Low pallet truck, left leg: it runs along the floor under a lifting fork and carries a castor near its end. Lengths start at the front face of the chassis cross tube, widths at the leg's centre line, heights at the floor.

- Cross tube: 40 mm deep behind zero, heights 24 to 54, its end at 76 mm on the outer side. A post stands on it, with its inner flank at 76 mm on the inner side. The base plate, heights 18 to 24, ends at zero.
- Castor: swivel axis at 540, sweeping a circle of 112 mm below height 68. Its mounting plate's top is at 74.
- Fork: inner walls 87 mm either side. Its top's underside comes down to 79. Its lower edges rise to 72, and no finger gap may open there. Weld distortion can bring 6 mm of misalignment.
- The fork's closed sole begins at 614. Behind it, a 3 mm plate is welded across the leg's end.
- Worst load: 0.9 kN upward at the castor, up to 568 mm out.
- Wet floors are rare, but water must not stay in it. 200 a year.

The fork covers the leg like a lid, so the leg is a channel open at the top: 160 mm wide, 56 mm high, laser-cut and folded from 4 mm S355. That leaves 7 mm to the fork on each side, for 6 mm of distortion. Its top at 74 mm stays 2 mm above the raised fork's edges.

At the root the moment is 0.9 kN × 568 mm = 511 N m. Over 6,800 mm³ that is 75 MPa. The floor stops at the cross tube, while the outer wall runs on over the tube's end and the inner one along the post, so both walls are welded where the load goes. The corner where the inner wall steps up over the tube will see more than the nominal stress, and deserves a strain gauge.

A well 118 mm wide, open to the front, clears the castor. Two windows of 150 × 90 mm drain the floor and save 0.8 kg. Stress beside them is 67 MPa, still below the root's.

The part in FreeCAD (millimetres):

```python
"""Left leg. x = 0 lies 30 mm in front of the cross tube's front face; y runs outward from the leg's centre line, z up from the floor."""

import FreeCAD as App
import Part
from FreeCAD import Vector

EDGE_BREAK = 0.3  # brushed onto the cut edges of large sheets that a hand or a lead meets
GROUND = 18
BASE_T = 6
FRAME_T = 3
FORK_W = 180
FORK_END_X = 584
LEG_PLAY = 7  # all round the leg, for 3 of weld pull on the chassis and 3 on the fork
LEG_W, LEG_T, LEG_Z, LEG_END_X = FORK_W - 2 * (FRAME_T + LEG_PLAY), 4, 74, FORK_END_X - LEG_PLAY - FRAME_T
LEG_FLOOR = GROUND + LEG_T
LEG_WINDOWS_X, LEG_WINDOW = (160, 340), (150, 90, 20)  # length, width, radius
CASTOR_X = 510
CASTOR_ROOM = 118
DECK = GROUND + BASE_T
POST_X = -50
POST_D = 40
POST_W = 30
TUBE_Z = DECK + POST_W
BULKHEAD_X, LEG_ROOT_X = POST_X - POST_D / 2, POST_X + POST_D / 2  # the cross tube's rear and front faces; the leg's floor ends at the front one


def block(width, bottom, r):
    """A block as long as the leg, from bottom up to the leg's top; r rounds its two long lower edges."""
    length = LEG_END_X - BULKHEAD_X
    box = Part.makeBox(length, width, LEG_Z - bottom, Vector(BULKHEAD_X, -width / 2, bottom))
    lower = [e for e in box.Edges if e.BoundBox.XLength > length / 2 and e.CenterOfMass.z < bottom + 0.01]
    return box.makeFillet(r, lower)


def window(x):
    """The cutter for a drain window centred on x."""
    length, width, radius = LEG_WINDOW
    box = Part.makeBox(length, width, LEG_T, Vector(x - length / 2, -width / 2, GROUND))
    return box.makeFillet(radius, [e for e in box.Edges if e.BoundBox.ZLength > LEG_T / 2])


brushed = True

leg = block(LEG_W, GROUND, 2 * LEG_T).cut(block(LEG_W - 2 * LEG_T, LEG_FLOOR, LEG_T))

# castor well and drain windows
half = CASTOR_ROOM / 2
well_end_x = CASTOR_X + CASTOR_ROOM  # beyond the leg's end
a, b = Vector(CASTOR_X, half, GROUND), Vector(CASTOR_X, -half, GROUND)
c, d = Vector(well_end_x, -half, GROUND), Vector(well_end_x, half, GROUND)
well = Part.Wire([
    Part.Arc(a, Vector(CASTOR_X - half, 0, GROUND), b).toShape(),
    Part.LineSegment(b, c).toShape(),
    Part.LineSegment(c, d).toShape(),
    Part.LineSegment(d, a).toShape(),
])
leg = leg.cut(Part.Face(well).extrude(Vector(0, 0, LEG_T)))
for x in LEG_WINDOWS_X:
    leg = leg.cut(window(x))

# the outer wall runs on over the cross tube's end, the inner one along the post
corners = [(-LEG_W, 0), (LEG_W, 0), (LEG_W, LEG_FLOOR + LEG_T), (0, LEG_FLOOR + LEG_T), (0, TUBE_Z), (-LEG_W, TUBE_Z)]
root = Part.makePolygon([Vector(LEG_ROOT_X, y, z) for y, z in corners + corners[:1]])
leg = leg.cut(Part.Face(root).extrude(Vector(-POST_D, 0, 0))).removeSplitter()

if brushed:  # both ends are welded
    edges = []
    for e in leg.Edges:
        p = e.CenterOfMass
        wall_top = abs(p.z - LEG_Z) < 0.01
        floor_cutout = min(abs(p.z - GROUND), abs(p.z - LEG_FLOOR)) < 0.01 and abs(p.y) < half + 0.01
        if LEG_ROOT_X + LEG_T < p.x < LEG_END_X - LEG_T and (wall_top or floor_cutout):
            edges.append(e)
    leg = leg.makeChamfer(EDGE_BREAK, edges)

result = leg
Part.show(result)
```
